Two columns stand on a plate robot's carriage, and one design should serve both. The first carries the nut of the lift screw; the second leads a cable up to the moving head. Heights are from the carriage's floor.
- Foot: pressed into a 15.00 mm hole, 20 mm deep, with a 10 mm hole below it for the cable.
- Top at 150.5 mm, where the nut's 16 mm flange rests. Its 12 mm body reaches 14 mm down, and an M3 set screw must meet its dimple 5 mm below the top.
- An 8 mm lift screw runs down inside.
- The second column takes a rubber grommet, 12.4 × 8 mm, at its top.
- The head slides past with an 18 mm hole round the first column.
- Load: 80 N downward and 0.25 N·m of twist.
- Yearly need: 200.

The 18 mm hole and the 8 mm screw frame the section: a 16 mm tube with a 10 mm bore leaves 1 mm of air on both sides. I turn it from 6061-T6 tube.

The foot is turned to 15.05 mm, a 0.05 mm press fit. It is 19 mm long in a 20 mm hole, so the shoulder above it lands on the carriage's floor. The load goes through that shoulder, and it sets the height too.

At the top a 12 mm bore, 18 mm deep, seats the nut or the grommet. The wall there is 2 mm, and 80 N on its 88 mm² is only 0.9 MPa. An M3 cross-thread 5 mm down takes the set screw. Its point keeps the nut from turning: 250 N·mm at 6 mm radius is 42 N.

Buckling is far off, at about 20 kN for a column fixed at its foot. On the cable column the cross-thread stays empty, which costs less than a second part.

The part in build123d (millimetres):

```python
"""Column tube. z = 0 is the bottom of the foot's hole, 20 mm below the carriage's floor."""

from build123d import *

TIGHT = 0.05
SHOULDER_Z = 156
LIFT = (-1.5, 104)
SADDLE_R = 84
SOCKET = 20
SADDLE_Z = SHOULDER_Z - SADDLE_R
TUBE_D = 16
TUBE_BORE = 10
TUBE_FOOT = 15
NUT_SEAT = 12
NUT_L = 18
NUT_RIM = 4
NUT_SCREW_Z = 5
CORE_TOP = 74
PILOT_H = 2
TUBE_TOP = SHOULDER_Z + CORE_TOP - PILOT_H + LIFT[0] - NUT_RIM
TUBE_L = TUBE_TOP - SADDLE_Z + SOCKET
TOP = Plane.XY
SIDE = Plane.YZ
CUT = Mode.SUBTRACT


def boss(plane, d, start, end, at=((0, 0),), mode=Mode.ADD):
    """Cylinders at points of a plane, between two heights over it."""
    with BuildSketch(plane.offset(start)) as circles:
        with Locations(*at):
            Circle(d / 2)
    extrude(circles.sketch, end - start, dir=plane.z_dir, mode=mode)


def holes(plane, d, start, end, at=((0, 0),)):
    boss(plane, d, start, end, at, CUT)


with BuildPart() as tube:
    boss(TOP, TUBE_FOOT + TIGHT, 1, SOCKET)
    boss(TOP, TUBE_D, SOCKET, TUBE_L)
    holes(TOP, TUBE_BORE, 0, TUBE_L)
    holes(TOP, NUT_SEAT, TUBE_L - NUT_L, TUBE_L)
    holes(SIDE, 3, 0, TUBE_D, [(0, TUBE_L - NUT_SCREW_Z)])

result = tube.part
```
